A charging connector's handle is split lengthwise. This half closes over the nose, cable and clamp lying in the other half; 30,000 a year.

Datum: nose axis and shoulder, x back, y up, parting at z = 0.
- Match the other half's outline: above/below its centre line, 28/35 mm at x = 0, 24.5/26 at 42, 18.5/16.5 at 72 and 18.5/18.5 at the tail (145.5, -49), where the cable leaves 40° downward.
- Its tongue stands 1.5 mm high, 1.7 to 2.9 mm inside the skin.
- Its bosses take 2.9 × 13 screws at (39, -20), (46, 17.5), (128.5, -51.4) and (144.9, -32); the shallowest hole is 10.5 mm.
- Nose: neck 28.4 mm in radius with a flat at y = 20.9, 3.6 mm long, then a 30.4 mm flange and a 26 mm skirt to x = 30, with a wire seal in its end that the handle must keep in.
- Tail boot: groove 20.5 mm across, 3.3 mm wide.
- The clamp, 22 mm inside the tail, rises 11.8 mm.
- The cap's 1.2 mm cord, knotted inside, leaves through the belly on the parting at (34.5, -29.5), 15° back from straight down.
- Plugging: 80 N. Outdoors; water inside must drain.

I mould this half in flame-retardant polycarbonate, which is tough in the cold and insulates, with 3 mm walls.

The front wall drops into the nose's 3.6 mm neck. Plugging then pushes on the shoulder and unplugging pulls on the flange, with no screw in the path. That wall alone would let the nose tilt, so a 1.6 mm rib holds the skirt some 20 mm further back. A second rib, just behind the skirt, keeps the wire seal in. Where the neck's opening follows the flat it leans 3°, so the mould's steel closes without rubbing.

Along the parting the inner half of the wall is cut back 1.7 mm. The other half's tongue enters there and lines up the skins.

The screw heads sit in 5.9 mm wells, on seats 3 mm from the parting. A 13 mm screw then reaches 10 mm into the other half, just short of its shallowest hole.

At the tail the half-width is 15.5 mm, which leaves 12.5 mm inside for the 11.8 mm clamp. Half of a 20 mm opening grips the boot, and half of a 2.5 mm hole beside it drains the tail's end.

The tail's hole can't drain the belly. With the nose level, the belly's floor lies 32 mm below the axis at the front wall but only 14.5 mm below it near x = 60, so up to 17 mm of water would stand round the nose, and the knot all but stops the cord's hole. The screw bosses at (39, -20) and (128.5, -51.4) meet the floor too: some 6 mm of water would stand behind the first and 4 mm above the second. So a slot 2.5 mm wide runs straight down through the belly at x = 8, 45 and 123. Each is 4 mm deep from the parting: the other half's tongue shuts the first 1.5 mm and leaves 2.5 mm open. A 3 × 3 mm notch at the parting in the foot of each rib lets the water in front of the first boss run forward to the slot at x = 8.

The model, in CadQuery:

```python
"""Far shell. Here x runs forward, so the brief's x values are negative; the finished half lies below z = 0."""

import cadquery as cq
from math import cos, radians, sin, sqrt, tan

WALL = 3
DRAFT = 0.6
SCREW_HOLE = 3.2
ENTRY_D = 20
FLAT = 7
SOCKET_BACK = -6
NECK_R = 28.4
NECK_L = 3.6
NECK_PLAY = 0.15
SKIRT_IN = 23.7
SKIRT_OUT = 25.7
SKIRT_END = -30
NECK_FLAT = FLAT + 0.5
EYE_HOLE = 2
HANDLE = [(1, 0, 0, 28, 35, 35, 2.8, 2), (-14, 0, 0, 27.5, 34.5, 34, 2.7, 2), (-28, 0, 0, 26, 33.5, 31.5, 2.6, 2),
          (-42, 0, 3, 24.5, 26, 26.5, 2.5, 2), (-56, 0, 9, 22, 19, 20.5, 2.5, 2.1), (-72, -2, 18, 18.5, 16.5, 17, 2.5, 2.3),
          (-89, -8, 27, 17, 16.5, 15.5, 2.5, 2.5), (-107, -18.5, 34, 17.5, 17.5, 15.5, 2.7, 2.7),
          (-127, -33.5, 40, 18.5, 18.5, 15.5, 3, 3), (-146.5, -50, 40, 18.5, 18.5, 15.5, 3, 3)]
TAIL = cq.Location((-145.5, -49.1, 0), (0, 0, 130))  # the cable leaves along its +y
DRAIN, DRAIN_D = TAIL * cq.Location((-13.8, 0, 0)), 2.5  # at the lowest point of the plugged-in handle
BELLY_DRAINS, DRAIN_DEPTH = [(-8, -35), (-45, -22), (-123, -52.5)], 4  # deep enough to pass the other half's tongue
SHELL_SCREWS = [(-39, -20), (-46, 17.5), *[(TAIL * cq.Location((x, -11.5, 0))).toTuple()[0][:2] for x in (-12.7, 12.7)]]
SHELL_SEAT, SHELL_WELL, LAP, SHUT_OFF = 3, 5.9, 1.5, 3
CORD = cq.Location((-34.5, -29.5, 0), (1, 0, 0), 90) * cq.Location((0, 0, 0), (0, 1, 0), -15)


def pegs(spots, d, z0, z1, draft):
    """Bosses or holes, d across at z0, that narrow by their draft toward z1."""
    high = z1 - z0
    peg = cq.Solid.makeCone(d / 2, d / 2 - high * tan(radians(draft)), high)
    return cq.Workplane("XY", origin=(0, 0, z0)).pushPoints(spots).eachpoint(lambda loc: peg.moved(loc), True)


def handle_section(row, inset):
    x, y, slope, back, belly, wide, *full = row
    quarter = lambda high, n: [((high - inset) * cos(radians(a)) ** (2 / n), (wide - inset) * sin(radians(a)) ** (2 / n)) for a in (20, 45, 70)]
    points = [(back - inset, -0.5), *quarter(back, full[0]), (0, wide - inset), *[(-h, z) for h, z in quarter(belly, full[1])[::-1]], (inset - belly, -0.5)]
    across = cq.Plane((x, y, 0), (-sin(radians(slope)), cos(radians(slope)), 0), (cos(radians(slope)), sin(radians(slope)), 0))
    ends = [(-0.04 * points[k][1], way * points[k][1]) for way, k in ((1, 1), (-1, -2))]
    return (
        cq.Workplane(across)
        .spline(points, tangents=ends, parameters=list(range(len(points))), scale=False)
        .close()
        .val()
    )


def doubled(rows):
    """The rows with one more, on a smooth curve, between each two."""
    ends = [[2 * p - q for p, q in zip(a, b)] for a, b in (rows[:2], rows[:-3:-1])]
    run = [ends[0], *rows, ends[1]]
    between = [[(9 * (b + c) - a - d) / 16 for a, b, c, d in zip(*run[k:k + 4])] for k in range(len(rows) - 1)]
    return [row for pair in zip(rows, between) for row in pair] + [rows[-1]]


def handle_half(inset):
    """Half of the handle as a solid, that far under its skin."""
    lean = -tan(radians(DRAFT))
    above = cq.Workplane("XY").rect(400, 400).extrude(100)
    behind_nose = (
        cq.Workplane(cq.Plane((-inset - NECK_PLAY, 0, 0), (0, 1, 0), (-1, 0, lean)))
        .rect(400, 400)
        .extrude(400)
    )
    before_tail = (
        cq.Workplane(cq.Plane((0, -inset, 0), (1, 0, 0), (0, -1, lean)))
        .rect(400, 400)
        .extrude(400)
        .val()
        .moved(TAIL)
    )
    half = (
        cq.Workplane(obj=cq.Solid.makeLoft([handle_section(row, inset) for row in doubled(HANDLE)]))
        .intersect(above)
        .intersect(behind_nose)
        .intersect(before_tail)
    )
    if not inset:
        half = half.faces("<X").edges(">Z").fillet(2)
        half = half.faces(">X").edges(">Z").fillet(1.2)
    return half


def handle_outline(inset, high):
    """The handle's outline at the parting, extruded."""
    return handle_half(inset).faces("<Z").extrude(high, combine=False)


def shell_seat(r, z0, z1, flat=FLAT):
    """Room for a Type 2 outline in the shells; its flat leans from the parting."""
    lean = tan(radians(SHUT_OFF))
    ridge = r - flat + lean * (sqrt(r ** 2 - (r - flat) ** 2) - 2)
    plane = cq.Workplane("XY", origin=(0, 0, z0))
    roof = (
        plane.polyline([(0, ridge), (-2 * r, ridge - 2 * r * lean), (0, -4 * r), (2 * r, ridge - 2 * r * lean)])
        .close()
        .extrude(z1 - z0)
    )
    return cq.Workplane("XY", origin=(0, 0, z0)).circle(r).extrude(z1 - z0).intersect(roof)


nose_room = (
    shell_seat(NECK_R + NECK_PLAY, 1, -NECK_L, NECK_FLAT)
    .union(shell_seat(SKIRT_OUT + 0.3, SOCKET_BACK, SKIRT_END))
    .union(shell_seat(SKIRT_IN - 2.5, SKIRT_END, SKIRT_END - 3))
    .rotate((0, 0, 0), (0, 1, 0), 90)
)

# notches 3 high over the belly's floor, to let water forward past the ribs
notches = cq.Workplane("XY").pushPoints([(SKIRT_END + 8, -33.4), (SKIRT_END - 1.2, -31.2)]).rect(2, 10).extrude(3)

# ribs round the nose's skirt and behind the wire seal
shell = (
    cq.Workplane("XY")
    .pushPoints([(SKIRT_END + 8, 0), (SKIRT_END - 1.2, 0)])
    .rect(1.6, 80)
    .extrude(40, taper=-DRAFT)
    .cut(notches)
    .union(pegs(SHELL_SCREWS, SHELL_WELL + 3, 0, 40, -DRAFT))
    .intersect(handle_half(WALL / 2))
    .union(cq.Workplane(obj=cq.Solid.makeCone(4, 1.5, 3.2, angleDegrees=180).moved(CORD)))
    .union(handle_half(0).cut(handle_half(WALL)))
    .cut(nose_room)
)

for place, d in ((TAIL, ENTRY_D), (DRAIN, DRAIN_D)):
    opening = cq.Workplane("XZ", origin=(0, WALL + 1, 0)).circle(d / 2).extrude(2 * WALL + 2)
    shell = shell.cut(opening.val().moved(place))

# sunk panel on the back
panel = (
    cq.Workplane("XY")
    .moveTo(-4, 13.5)
    .threePointArc((-35, 15), (-72, 19.5))
    .lineTo(-72, 40)
    .lineTo(-4, 40)
    .close()
    .extrude(40, both=True)
    .cut(handle_half(0.4))
)
shell = shell.cut(panel)

# the cord is knotted behind this hole
eye = cq.Workplane("XY", origin=(0, 0, -4)).circle(EYE_HOLE / 2).extrude(8)
shell = shell.cut(eye.val().moved(CORD))

# the belly's drains, slots in front of the ribs and uphill of each boss that dams the floor
drains = cq.Workplane("XY").pushPoints(BELLY_DRAINS).rect(DRAIN_D, 10).extrude(DRAIN_DEPTH, taper=DRAFT)
shell = shell.cut(drains)

lap = handle_outline(WALL / 2, LAP + 0.2).cut(handle_outline(WALL + 0.3, LAP + 0.2))
screw_holes = cq.Workplane("XY").pushPoints(SHELL_SCREWS).circle(SCREW_HOLE / 2).extrude(SHELL_SEAT)
shell = (
    shell.cut(lap)
    .cut(pegs(SHELL_SCREWS, SHELL_WELL, SHELL_SEAT, 40, -DRAFT))
    .cut(screw_holes)
    .mirror("XY")
)

result = shell
```
